Design the fixed base of a robot arm, 300 a year. Datum: underside, on the vertical axis; y points back.

Below is a steel plate, 420 mm square with a 240 mm hole on the axis, with M16 threads on 330 x 230 and two 12 mm dowels, reaching up to z = 15, at (146, 102) and (−146, −102). Above, a reducer's 150 mm output face sits at z = 160, with eight M10 threads on a 116 circle and an 8 mm dowel on the same circle. Old grease leaves that face at x = −66 and must be drained from outside.

Seven leads come down the axis inside a 45 mm tube. They hang through the plate below, return, and end at a 152 x 116 connector plate at y = 240, z = 68, held by M4 on 138 x 102.

A turret lug sweeps radii 178 to 198, down to z = 142. With the turret at zero, a 5 mm gauge pin comes down through it at (50, 180) and must enter the base. An 18 mm stop pin at y = 191 needs a seat at z = 136, 30 mm of free length below it, then 35 mm of grip. It delivers up to 15 kN. The arm tips the base with about 1,500 N m.

The base stands still, so weight does no harm, and it needs stiffness and a complicated hollow shape. I sand cast it in iron as a bell, open below for the leads, with 12 mm walls.

The body is 352 across at the foot. Draft brings its radius to about 173 where the lug sweeps, 5 mm clear. The reducer centres in a 4 mm deep recess and is bolted from below through 16 mm of deck. Tipping adds 4 x 1,500 / (8 x 0.116) = 6.5 kN to the worst M10.

A box at the back carries the connector plate round a 124 x 88 window. Its roof holds the stop pin in a deep boss, under a well 60 long and 24 wide in which the pin can bend. A 9 mm hole below lets it be driven out once the base is off its plate; in place, the plate leaves only 66 mm under the hole, too little for a drift and hammer.

The feet are milled to 24 mm. One dowel gets a round hole, the other a slot pointing at it, so their spacing may vary. A rib under the deck carries the grease way out to a plug.

The part in FreeCAD (millimetres):

```python
"""Base."""

import math
import FreeCAD as App
import Part
from FreeCAD import Vector

DRAFT = math.tan(math.radians(1.3))
STOCK = 3  # left on cast faces that are machined
PLAY = 0.03
LEAD = 0.5  # chamfer at the mouth of a seat
BLEND = 4  # radius of cast corners
ZERO_PIN, ZERO_DEPTH = 5, 8  # with an axis at 0, a gauge pin passes two reamed holes across its joint, and the encoder is set
DOWEL = (8, 16)  # clocks a link on its reducer
SLOT_RUN = 1  # a dowel that only clocks a piece enters a slot, which is so much longer than wide and points at the first dowel or the pilot
J1_OUTPUT = (150, 42)  # the reducer's output: diameter, height
J1_BOLT_M, J1_BOLT_PCD, J1_BOLT_COUNT, J1_BOLT_START = 10, 116, 8, 22.5  # the reducer's output screws
DRAIN_D = 6
J1_DRAIN_R = 66
AIR_THREAD = 9.73  # G1/8
BASE_DOWEL, BASE_DOWELS, BASE_SLOT_DEPTH = (12, 30), [(146, 102), (-146, -102)], 15.5  # the base has a reamed hole for the first and a slot for the second
BASE_D, BASE_H, BASE_WALL, BASE_DECK = 352, 158, 12, 16
FOOT_PITCH, FOOT_W, FOOT_H = (330, 230), 48, 24
PORCH_W, PORCH_Y, PORCH_H = 160, 240, 136  # connector box
PORCH_FLOOR = (198, 10)  # closes the box where it overhangs the steel plate below: its front edge and its height
BASE_BOSS_D, BASE_BOSS_Z, BASE_UNDER, BASE_HOLE, BASE_SPOT_D = 180, 164, 144, 60, 20
WINDOW, WINDOW_Z = (124, 88), 68
PANEL_SCREWS = (138, 102)
J1_STOP_R = 191  # the lug meets it 1.3 degrees past the range
J1_PIN_D, J1_PIN_GRIP = 18, 35  # the stop's pin, pressed in so far under the well's floor
J1_WELL_SIZE = (60, 30)  # width along the blow, depth
J1_SLEEVE_D = 34
J1_WELL_W, J1_STOP_BOSS, KNOCK_OUT_D = 24, (80, 21, 70), 9  # the well is a slot; the boss: width, reach behind the pin, depth
J1_ZERO = (50, 180)
DRAIN_AT, DRAIN_RIB = (-171, 143), (20, 133)  # x and z of the J1 drain; width and underside of the rib that it runs in
J1_SEAT_Z = 202
X, Y, Z = Vector(1, 0, 0), Vector(0, 1, 0), Vector(0, 0, 1)
FLIP = App.Placement(Vector(), App.Rotation(X, 180))
PITCH = {4: 0.7}
TAP_DRILL = {4: 3.3, AIR_THREAD: 8.8}
CLEARANCE = {6: 6.6, 10: 11, 16: 18}
POINT = math.tan(math.radians(31))  # a 118 degree drill's point, per mm of radius


def frame(origin, x_dir, normal):
    return App.Placement(origin, App.Rotation(x_dir, normal.cross(x_dir), normal, "ZXY"))


def seat(x, y, z, normal=Z):
    """A face at a point; its z is the normal, its x lies along the link's x (or y, if the normal does)."""
    return frame(Vector(x, y, z), Y if abs(normal.x) > 0.9 else X, normal)


def level(z, normal=Z):
    return seat(0, 0, z, normal)


def placed(shape, place):
    return shape.transformed(place.toMatrix())


def corner_points(corners, inset=0):
    """A closed, anticlockwise outline of (u, v, radius) corners, moved in by inset: (start, middle, end) of each corner."""
    points, out = [Vector(c[0], c[1], 0) for c in corners], []
    for k, here in enumerate(points):
        come = (here - points[k - 1]).normalize()
        go = (points[(k + 1) % len(points)] - here).normalize()
        bend = math.atan2(come.cross(go).z, come.dot(go))
        inward = (Z.cross(come) + Z.cross(go)).normalize()
        tip = here + inward * (inset / math.cos(bend / 2))
        radius = corners[k][2] if len(corners[k]) > 2 else 0
        radius = radius and max(radius - math.copysign(1, bend) * inset, 1)
        leg = radius * math.tan(abs(bend) / 2)
        middle = tip + inward * math.copysign(radius / math.cos(bend / 2) - radius, bend)
        out.append((tip - come * leg, middle, tip + go * leg))
    return out


def outline(corners, inset=0):
    turns, edges = corner_points(corners, inset), []
    for k, (start, middle, end) in enumerate(turns):
        if (start - turns[k - 1][2]).Length > 1e-5:
            edges.append(Part.LineSegment(turns[k - 1][2], start).toShape())
        if (end - start).Length > 1e-5:
            edges.append(Part.Arc(start, middle, end).toShape())
    return Part.Wire(edges)


def oblong(u0, u1, v0, v1, radius=0):
    return [(u0, v0, radius), (u1, v0, radius), (u1, v1, radius), (u0, v1, radius)]


def centred(width, height, radius=0):
    return oblong(-width / 2, width / 2, -height / 2, height / 2, radius)


def slab(place, corners, w0, w1):
    """An outline extruded square from w0 to w1 along the place's normal."""
    solid = Part.Face(outline(corners)).extrude(Vector(0, 0, w1 - w0))
    return placed(solid.translated(Vector(0, 0, w0)), place)


def lofted(corners, levels, edge=(0, 0)):
    """An outline lofted through (height, inset) levels, its two end faces rounded by edge."""
    wires = [outline(corners, inset).translated(Vector(0, 0, w)) for w, inset in levels]
    solid = Part.makeLoft(wires, True, True)
    for radius, (w, _) in zip(edge, (levels[0], levels[-1])):
        if radius:
            rim = [e for e in solid.Edges
                   if all(abs(p.z - w) < 1e-4 for p in [e.CenterOfMass] + [v.Point for v in e.Vertexes])]
            solid = solid.makeFillet(radius, rim)
    return solid


def drafted(corners, w0, w1, edge=(0, 0), parting=0):
    """An outline from w0 to w1 that narrows by the foundry's draft away from the parting."""
    heights = [w0, parting, w1] if w0 < parting < w1 else [w0, w1]
    return lofted(corners, [(w, abs(w - parting) * DRAFT) for w in heights], edge)


def turned(profile):
    """A profile of (diameter, z) revolved about Z."""
    points = [Vector(d / 2, 0, z) for d, z in profile]
    return Part.Face(Part.makePolygon(points + points[:1])).revolve(Vector(), Z, 360)


def barrel(d, w0, w1, edge):
    """A cast cylinder along the pull, with draft from its foot up and a rounded top."""
    top = d - 2 * DRAFT * (w1 - w0)
    section = Part.Face(outline([(0, w0), (d / 2, w0), (top / 2, w1, edge), (0, w1)]))
    return section.rotated(Vector(), X, 90).revolve(Vector(), Z, 360)


def creases(shape):
    """The edges where two faces meet at an angle."""
    out = []
    for edge in shape.Edges:
        middle = edge.valueAt((edge.FirstParameter + edge.LastParameter) / 2)
        normals = [face.normalAt(*face.Surface.parameter(middle)) for face in shape.ancestorsOfType(edge, Part.Face)]
        if middle.z > 0 and normals[0].cross(normals[-1]).Length > math.sin(math.radians(20)):
            out.append(edge)
    return out


def spots(place, points):
    return [place * App.Placement(Vector(u, v, 0), App.Rotation()) for u, v in points]


def grid(du, dv):
    return [(i * du / 2, j * dv / 2) for j in (-1, 1) for i in (-1, 1)]


def output_bolts(place, start=J1_BOLT_START):
    """The ring of the reducer's output screws."""
    angles = [math.radians(start + 360 * k / J1_BOLT_COUNT) for k in range(J1_BOLT_COUNT)]
    return spots(place, [(J1_BOLT_PCD / 2 * math.cos(a), J1_BOLT_PCD / 2 * math.sin(a)) for a in angles])


def tapped(places, m, depth):
    """Threads at their major diameter; a blind one ends in its tap drill."""
    core, floor = TAP_DRILL[m], -depth - 2 * PITCH[m]
    tool = turned([(0, 0), (m, 0), (m, -depth), (core, -depth), (core, floor), (0, floor - POINT * core / 2)])
    return [placed(tool, place) for place in places]


def drilled(places, d, depth, blind=False):
    tool = turned([(0, 0), (d, 0), (d, -depth), (0, -depth - blind * POINT * d / 2)])
    return [placed(tool, place) for place in places]


def passed(places, m, depth):
    """Clearance holes for screws."""
    return drilled(places, CLEARANCE[m], depth)


def bore(place, d, depth, above=0, lead=0):
    """A machined round recess: its floor lies depth under the place; the cut begins above it."""
    mouth = [(d + 2 * lead, 0), (d, -lead)] if lead else [(d, above)]
    return placed(turned([(0, mouth[0][1])] + mouth + [(d, -depth), (0, -depth)]), place)


def grease_way(reach, m, thread):
    """A port, drilled on to meet the hole that comes down from the reducer."""
    core = TAP_DRILL[m]
    return turned([(0, 0), (m, 0), (m, -thread), (core, -thread), (core, -reach), (0, -reach - POINT * core / 2)])


def dowel_holes(places, dowel=DOWEL):
    return drilled(places, dowel[0], dowel[1] / 2 + 0.5, blind=True)


def key_shape(width, length, w0, w1, place):
    return slab(place, centred(length, width, width / 2), w0, w1)


def dowel_slot(d):
    """Width and length of the slot for a dowel."""
    return d + PLAY, d + SLOT_RUN


J1_OUTPUT_Z = J1_SEAT_Z - J1_OUTPUT[1]
PANEL_SEAT = seat(0, PORCH_Y, WINDOW_Z, Y)
J1_STOP_SEAT, J1_DRAIN = seat(0, J1_STOP_R, PORCH_H), seat(DRAIN_AT[0], 0, DRAIN_AT[1], -X)
# on the circle of the reducer's output screws, half way between the first two
J1_DOWEL = output_bolts(level(J1_OUTPUT_Z, -Z), J1_BOLT_START + 180 / J1_BOLT_COUNT)[0]
FOOT_BORES = [bore(seat(x, y, FOOT_H), 34, 0, STOCK) for x, y in grid(*FOOT_PITCH)]
BASE_BORES = [bore(level(BASE_BOSS_Z), BASE_BOSS_D + 6, 0, STOCK + 1),
              bore(level(BASE_BOSS_Z), J1_OUTPUT[0], BASE_BOSS_Z - J1_OUTPUT_Z, lead=LEAD),
              bore(level(J1_OUTPUT_Z), BASE_HOLE, J1_OUTPUT_Z - BASE_UNDER + 3),
              *[bore(seat(p.Base.x, p.Base.y, p.Base.z, -Z), BASE_SPOT_D, 0, STOCK + 1) for p in output_bolts(level(BASE_UNDER))],
              bore(J1_STOP_SEAT, J1_SLEEVE_D + 1, 0, STOCK + BLEND),
              bore(seat(0, J1_STOP_R, PORCH_H - J1_WELL_SIZE[1]), J1_PIN_D, J1_PIN_GRIP, lead=LEAD),
              bore(J1_DRAIN, 16, 0, STOCK)]
J1_WELL = centred(J1_WELL_SIZE[0], J1_WELL_W, 9)
BASE_SLOT_FLOOR = frame(Vector(BASE_DOWELS[1][0], BASE_DOWELS[1][1], BASE_SLOT_DEPTH),
                        (Vector(*BASE_DOWELS[0], 0) - Vector(*BASE_DOWELS[1], 0)).normalize(), -Z)


def porch(inset):
    return oblong(-PORCH_W / 2 + inset, PORCH_W / 2 - inset, 0, PORCH_Y + STOCK + 2 - inset * 1.2, 8)


def base_form():
    reach, turn = math.hypot(*FOOT_PITCH) / 2 + FOOT_W / 2, math.degrees(math.atan2(FOOT_PITCH[1], FOOT_PITCH[0]))
    form = barrel(BASE_D, -STOCK, BASE_H, 10)
    form = form.fuse(drafted(porch(0), -STOCK, PORCH_H + 2, (0, 4), parting=-STOCK)).removeSplitter()
    feet = drafted(oblong(-reach, reach, -FOOT_W / 2, FOOT_W / 2, FOOT_W / 2 - 2), -STOCK, FOOT_H + 2, (0, 3), parting=-STOCK)
    form = form.fuse([feet.rotated(Vector(), Z, way * turn) for way in (-1, 1)]).removeSplitter()
    form = form.fuse(barrel(BASE_BOSS_D, BASE_H - 1, BASE_BOSS_Z + STOCK, 2)).removeSplitter()
    return form.makeFillet(BLEND, creases(form))


def base_room():
    room = barrel(BASE_D - 2 * BASE_WALL, -STOCK, BASE_H - BASE_DECK, 8)
    behind = Part.makeBox(BASE_D, 2 * PORCH_FLOOR[0], BASE_D, Vector(-BASE_D / 2, -PORCH_FLOOR[0], -BASE_D / 2))
    room = room.fuse(drafted(porch(BASE_WALL), -STOCK, PORCH_H - 16, (0, 4), parting=-STOCK).common(behind)).removeSplitter()
    room = room.fuse(drafted(porch(BASE_WALL), PORCH_FLOOR[1], PORCH_H - 16, (4, 4), parting=-STOCK)).removeSplitter()
    width, reach, depth = J1_STOP_BOSS
    boss = drafted(oblong(-width / 2, width / 2, BASE_D / 2 - BASE_WALL - 2 * BLEND - J1_STOP_R, reach, 12), -depth, 10, (BLEND, 0))
    room = room.cut(placed(boss, J1_STOP_SEAT))
    rib = drafted(oblong(-BASE_D / 2, 12 - J1_DRAIN_R, -DRAIN_RIB[0] / 2, DRAIN_RIB[0] / 2, 6), DRAIN_RIB[1], BASE_H, (3, 0), parting=BASE_H)
    return room.cut(rib).removeSplitter()


base = base_form().cut(base_room())
# the underside and the panel's face are machined flat
base = base.common(Part.makeBox(500, 500, 200, Vector(-250, PORCH_Y - 500, 0)))

tools = BASE_BORES + FOOT_BORES
tools += [slab(PANEL_SEAT, centred(*WINDOW, 10), -16, 0), slab(J1_STOP_SEAT, J1_WELL, -J1_WELL_SIZE[1], STOCK)]
tools += passed(spots(level(FOOT_H), grid(*FOOT_PITCH)), 16, FOOT_H)
tools += passed(output_bolts(level(J1_OUTPUT_Z)), J1_BOLT_M, J1_OUTPUT_Z - BASE_UNDER)
tools += tapped(spots(PANEL_SEAT, grid(*PANEL_SCREWS)), 4, 6.5)
tools += dowel_holes([J1_DOWEL * FLIP])
tools += dowel_holes([seat(*BASE_DOWELS[0], 0, -Z)], BASE_DOWEL)
tools += [key_shape(*dowel_slot(BASE_DOWEL[0]), 0, BASE_SLOT_DEPTH, BASE_SLOT_FLOOR)]
tools += drilled([seat(*J1_ZERO, PORCH_H + STOCK)], ZERO_PIN, ZERO_DEPTH, blind=True)
tools += drilled([J1_STOP_SEAT], KNOCK_OUT_D, J1_STOP_BOSS[2])
tools += drilled([seat(-J1_DRAIN_R, 0, J1_OUTPUT_Z)], CLEARANCE[DRAIN_D], J1_OUTPUT_Z - DRAIN_AT[1])
tools += [placed(grease_way(4 - DRAIN_AT[0] - J1_DRAIN_R, AIR_THREAD, 10), J1_DRAIN)]
for tool in tools:
    base = base.cut(tool)

result = base.removeSplitter()
Part.show(result)
```
